Two fingers of a prosthetic hand, middle and index, stand on one flat plate that unscrews from the palm with both of them. Make 12 a year.

Positions are x, y from the wrist axis, y toward the back of the hand.
- Finger pivots lie above the plate at x -8.5 and 14.5, both at y -7.5.
- Each finger hangs between two upright lugs, 3 mm thick and 7 mm apart. Each lug has a tab below it from y -6 to -1, 2.8 mm deep.
- In the fist each finger's cord lever, within 3.5 mm of the finger's centre, dips up to 2.5 mm below the plate's top, from about 3 mm in front of the pivot forward.
- The frame offers M3 threads at (-20, -1.5) and (1.5, 2), and M2 at (16, 3.8). A 3 mm backing layer lies beneath.
- A similar plate begins at x -20 and shares the first screw.
- The cover on the back of the hand leaves the plate room up to x 22.7 and y 10.2, with a corner of 12.2 mm radius.
- Load: 10 N sideways at a fingertip 88 mm above the plate.

The knock gives 10 x 88 = 880 N mm, or 88 N up and down on lugs whose centres are 10 mm apart. The plate must therefore hold the tabs squarely. Everything on it is a flat outline, so I laser-cut it from 3 mm cast acrylic, which has no print layers to split and takes the full depth of the tabs.

The slots are 3.1 mm wide and 6.1 mm long, with corners of 0.8 mm radius, because a sharp inside corner would start a crack. The extra length at their ends fills with cement.

Two notches, 7 mm wide, run in from the front edge to 1 mm in front of each pivot and let the cord levers dip. The edge toward the other plate stands at x -19.8, half of a 0.4 mm seam, and cuts the shared screw hole in two. The screw's head then holds both plates. Holes are 3.4 mm for M3 and 2.4 mm for M2, so no screw bears on the acrylic sideways.

CAD program (OpenSCAD, mm):

```openscad
// Inner plate.

$fn = 96;

M2_CLEAR = 2.4;
M3_CLEAR = 3.4;
PLATE_T = 3;
PLATE_X = 22.5;
PLATE_BACK = 10;
PLATE_CORNER = 12;
PLATE_FRONT = 5;
PLATE_NOTCH = 1;
PLATE_SEAM = 0.4;  // the plate parts at its step, and each half comes off with its two fingers
NOTCH_R = 2;       // its inside corners are round
SLOT_R = 0.8;
FRONT_R = 1.5;
PLATE_SCREWS = [[-20, -1.5], [1.5, 2]];  // between the fingers, clear of their pivots; the first one holds both halves
CORNER_SCREW = [16, 3.8];
LUG_T = PLATE_T;
LUG_GAP = 7;
LUG_TAB = [1.5, 6.5];  // the slots follow LUG_T, which is set to the sheet as measured; their round ends fill with cement
TAB_PLAY = 0.1;
TAB_END = 0.55;
MIDDLE = [-8.5, -7.5];
INDEX = [14.5, -7.5];
STEP_X = -20;  // halfway between the ring and middle fingers

module rounded_rect(x, y, r) {
    offset(r = r)
        square([x - 2 * r, y - 2 * r], center = true);
}

// The thumb's half of the plate, from the seam to the outer edge.
module plate_outline() {
    x0 = STEP_X + PLATE_SEAM / 2;
    y0 = INDEX[1] - PLATE_FRONT;
    hull() {
        translate([x0, y0])
            square([1, PLATE_BACK - y0]);
        translate([PLATE_X - PLATE_CORNER, PLATE_BACK - PLATE_CORNER])
            intersection() {
                circle(PLATE_CORNER);
                square(PLATE_CORNER);
            }
        translate([PLATE_X - FRONT_R, y0 + FRONT_R])
            circle(FRONT_R);
    }
}

// The notch in front of a finger, and the slots for its two lugs.
module finger_cuts() {
    translate([0, -PLATE_NOTCH - PLATE_FRONT])
        rounded_rect(LUG_GAP, 2 * PLATE_FRONT, NOTCH_R);
    for (hand = [-1, 1])
        translate([hand * (LUG_GAP + LUG_T) / 2, (LUG_TAB[0] + LUG_TAB[1]) / 2])
            rounded_rect(LUG_T + TAB_PLAY, LUG_TAB[1] - LUG_TAB[0] + 2 * TAB_END, SLOT_R);
}

module screw_holes() {
    for (p = PLATE_SCREWS)
        translate(p) circle(d = M3_CLEAR);
    translate(CORNER_SCREW) circle(d = M2_CLEAR);
}

linear_extrude(PLATE_T)
    difference() {
        plate_outline();
        for (finger = [MIDDLE, INDEX])
            translate(finger) finger_cuts();
        screw_holes();
    }
```
